This part guides filtered water into the robot's pump impeller and out to the tail, and keeps loose things out of the blades.

Measure along the pump axis from the motor box's end face. Impeller: 61.6 mm across, blades from 27 to 43 mm, 2,800 rpm, up to 15 m³/h. Water arrives from all sides between box and impeller. Two posts of the box, 44 mm either side of the axis, end at 23 mm and take 3.5 mm screws.

Downstream sits a removable finger guard, 66.2 across and 3 thick, its near face at 55.8 mm, with a notch 2.7 wide and just under 1 deep at the bottom. Then comes the outlet grille: a 66.5 mm spigot entering 8 mm, its shoulder at 67 mm, a key 4 wide and 2.8 long on top, and a hook 10 wide on each side, from 59.4 to 62.1 mm, reaching 67.8 across. Both must pull out from the tail. The hull's opening is 70.1 mm. Pool water; 20,000 a year.

Intake, shroud and outlet socket are one injection moulding, so there is nothing to line up between them. PC-ABS holds its size well enough for a gap of 1.3 to 1.5 mm at the blade tips.

Eighteen bars reach back from the mouth and stop 0.5 mm short of the box. They leave gaps of about 9 mm and some 3,700 mm² of opening, more than the 3,200 mm² throat, so the cage doesn't choke the pump. The mouth flares to ease the flow in.

Past the impeller the bore steps out at 55.8 mm and forms the guard's seat; a small rib fits the guard's notch. The bore then takes the grille's spigot, with a slot for its key and two windows 10.8 mm wide for its hooks. Where it passes through the hull's 70.1 mm opening, the shroud stays just inside it. Two ears, 2.8 mm thick, screw to the box's posts.

The model, in CadQuery:

```python
"""Pump duct. Intake cage, bell mouth and shroud; its socket takes the finger guard, on a key, and then the grille.

z runs along the jet and y up; the motor box's end face lies at z = -85."""

import cadquery as cq

WALL = 2.8
DRAFT = 0.6
OUTLET_R = 32
CLEAR_D = 4
BOX_W = (-157, -85)
DUCT_POST_U = 44
DUCT_W = (-62, -18)


def block(x, y, z):
    """A box between two x, two y and two z."""
    return cq.Workplane("XY", origin=(x[0], y[0], z[0])).box(x[1] - x[0], y[1] - y[0], z[1] - z[0], centered=False)


def duct_windows():
    """They take the grille's barbs."""
    window = block((OUTLET_R, OUTLET_R + 30), (-5.4, 5.4), (DUCT_W[1] - 7.8, DUCT_W[1] - 4.95))
    return window.mirror("YZ", union=True)


GUARD_W, GUARD_T = DUCT_W[1] - 11.2, 3


def guard_key(grow):
    return block((-1.2 - grow, 1.2 + grow), (-OUTLET_R - 1.6, grow - OUTLET_R - 0.3), (GUARD_W, GUARD_W + GUARD_T - 0.2 + 2 * grow))


r, (mouth, end) = OUTLET_R, DUCT_W

shroud = (
    cq.Workplane("XZ")
    .polyline([(r + 2.5, mouth), (r + 4.5, mouth), (r + 4.5, mouth + 2.6), (r + 3.1, mouth + 3), (r + 2.7, end), (r + 1.4, end), (r + 1.27, GUARD_W), (r - 0.1, GUARD_W), (r + 0.3, mouth + 4), (r + 1, mouth + 1.3)])
    .close()
    .revolve(360, (0, 0, 0), (0, 1, 0))
)

# Intake cage: the bars narrow toward the motor box
bars = (
    cq.Workplane(cq.Plane(origin=(0, 0, mouth), xDir=(1, 0, 0), normal=(0, 0, -1)))
    .polarArray(r + (2.55 + 4.4) / 2, 0, 360, 18)
    .rect(4.4 - 2.55, 3)
    .extrude(mouth - (BOX_W[1] + 0.5), taper=DRAFT)
)

# Ears for the posts
ear_u = (r + 3, DUCT_POST_U + 5.5)
ears = (
    cq.Workplane("XY", origin=(0, 0, mouth))
    .pushPoints([(-sum(ear_u) / 2, 0), (sum(ear_u) / 2, 0)])
    .rect(ear_u[1] - ear_u[0], 12)
    .extrude(WALL)
    .edges("|Z")
    .fillet(2)
)
post_holes = (
    cq.Workplane("XY", origin=(0, 0, mouth))
    .pushPoints([(-DUCT_POST_U, 0), (DUCT_POST_U, 0)])
    .circle(CLEAR_D / 2)
    .extrude(WALL)
)

duct = (
    shroud
    .union(guard_key(0))
    .union(bars)
    .union(ears)
    .cut(post_holes)
    .cut(block((-2.2, 2.2), (r, r + 4), (end - 3.2, end)))
    .cut(duct_windows())
)

result = duct
```
